- Holds 16 L of water-based disinfectant in a driving robot, with a vertical fog tube passing through it.
- Datum: top of the supporting tray, on the fog tube's axis; front is −y.
- Fog tube: 84 mm outside, full height.
- Pillars, 16 mm, at x ±169, y +155 and −167. A 14 mm level hose stands at x 0, y −203; a switch reaches in to y +194.
- A filler throat with a 70 mm spigot and 96 mm rim lands at x 0, y −128, 184 above the tray.
- Fittings to be joined on tightly from below: 16 mm at (0, −108), 25 mm at (−38, −144), 14 mm at (45, −138) and (75, −148). The tray is open there.
- Foam blocks press on the top at x ±148, y +54 and −66.
- Stops at 1.7 m/s².
- 300 a year.

A closed vessel with a hole through its middle cannot be formed from one sheet, and 300 a year will not carry a blow mould. Rotomoulding makes it in one piece. HDPE withstands the liquid and lets the fittings be welded in.

The body is 384 × 368 and 184 high, with 4 mm walls. Corners of R105 pass the pillars with 3 mm to spare. Inside, about 0.117 m² remain, so 16 L stand 136 mm deep, with some 40 mm of air above for sloshing.

The chimney is 96 mm at mid-height, 6 mm clear of the fog tube all round. It widens by 3 degrees toward both ends, so that each half of its core draws out.

Flat floor and top would sag, so each has two beads 5 mm deep. They run front to back at x ±84 and end short of the walls, so liquid passes round them to the drain. They also leave the ports on flat floor. Filling hole and ports are cut after moulding, in a jig.

The part in FreeCAD (millimetres):

```python
"""Tank."""

import math
import FreeCAD as App
import Part
from FreeCAD import Vector


def sin(degrees):
    return math.sin(math.radians(degrees))


def cos(degrees):
    return math.cos(math.radians(degrees))


def tan(degrees):
    return math.tan(math.radians(degrees))


TANK_TRAY_Z = 476
TANK_TRAY_T = 4
TANK, TANK_Y, TANK_R, TANK_EDGE, TANK_WALL, TANK_TOP = (384, 368), -6, 105, 15, 4, 664  # TANK_TOP, like TANK_TRAY_Z, is a height above the ground
TANK_Z = TANK_TRAY_Z + TANK_TRAY_T
CHIMNEY_D, CHIMNEY_DRAFT = 96, 3
FILL_Y = -128
FILL_D = 70
FEED_Y = -108
FEED_D = 16
FLOAT_AT = (-38, -144)
FLOAT_PORT = 25
DRAIN_X = 14
HOSE_Y = -199
HOSE_R = 45
ELBOW_BARB = (14, 34)
DRAIN_D = 14
SIGHT_Y, ELBOW_ANGLES = -203, (35, 50)  # both stand off to one side, so that their hoses have room to bend without a kink
ELBOW_REACH = ELBOW_BARB[1] + HOSE_R
ELBOW_SPOTS = [(x + ELBOW_REACH * sin(angle), y + ELBOW_REACH * cos(angle)) for (x, y), angle in zip([(0, SIGHT_Y), (DRAIN_X, HOSE_Y)], ELBOW_ANGLES)]
TANK_BEAD_X, TANK_BEAD_L, TANK_BEAD_R, TANK_BEAD = 84, 220, 25, 5
TANK_PORTS = [((0, FEED_Y), FEED_D), (FLOAT_AT, FLOAT_PORT), *[(spot, DRAIN_D) for spot in ELBOW_SPOTS]]


def turned(profile):
    """A solid of revolution about z; profile lists (diameter, z) all round its section."""
    points = [Vector(d / 2, 0, z) for d, z in profile]
    face = Part.Face(Part.makePolygon(points + points[:1]))
    return face.revolve(Vector(0, 0, 0), Vector(0, 0, 1), 360)


def tank_body(inset):
    """The tank as a solid: a ring round the chimney, which tapers to the mould's parting, and two stiffening beads each in top and floor, round whose ends the liquid runs."""
    high, waist = TANK_TOP - TANK_Z, CHIMNEY_D + 2 * inset
    mouth = waist + high * tan(CHIMNEY_DRAFT)

    r, end = TANK_BEAD_R + inset, TANK_BEAD_L / 2
    low, top = Vector(0, -end - r, 0), Vector(0, end + r, 0)
    bead = Part.Face(Part.Wire([
        Part.Arc(low, Vector(r * cos(45), -end - r * sin(45), 0), Vector(r, -end, 0)).toShape(),
        Part.LineSegment(Vector(r, -end, 0), Vector(r, end, 0)).toShape(),
        Part.Arc(Vector(r, end, 0), Vector(r * cos(45), end + r * sin(45), 0), top).toShape(),
        Part.LineSegment(top, low).toShape(),
    ])).revolve(Vector(0, 0, 0), Vector(0, 1, 0), 360)

    length, width = TANK[0] - 2 * inset, TANK[1] - 2 * inset
    body = Part.makeBox(length, width, high - 2 * inset, Vector(-length / 2, TANK_Y - width / 2, inset))
    corners = [e for e in body.Edges if e.BoundBox.ZLength > 1]
    body = body.makeFillet(TANK_R - inset, corners)
    body = body.cut(turned([(0, 0), (mouth, 0), (waist, high / 2), (mouth, high), (0, high)]))
    rims = [e for e in body.Edges if abs(e.CenterOfMass.z - high / 2) > high / 2 - inset - 0.01]
    body = body.makeFillet(TANK_EDGE - inset, rims)
    beads = [bead.translated(Vector(x, TANK_Y, z)) for x in (-TANK_BEAD_X, TANK_BEAD_X) for z in (TANK_BEAD - TANK_BEAD_R, high + TANK_BEAD_R - TANK_BEAD)]
    return body.cut(beads)


part = tank_body(0).cut(tank_body(TANK_WALL))
part = part.cut(Part.makeCylinder(FILL_D / 2, 3 * TANK_WALL, Vector(0, FILL_Y, TANK_TOP - TANK_Z - 1.5 * TANK_WALL)))
for (x, y), diameter in TANK_PORTS:
    part = part.cut(Part.makeCylinder(diameter / 2, 3 * TANK_WALL, Vector(x, y, -1.5 * TANK_WALL)))

result = part
Part.show(result)
```
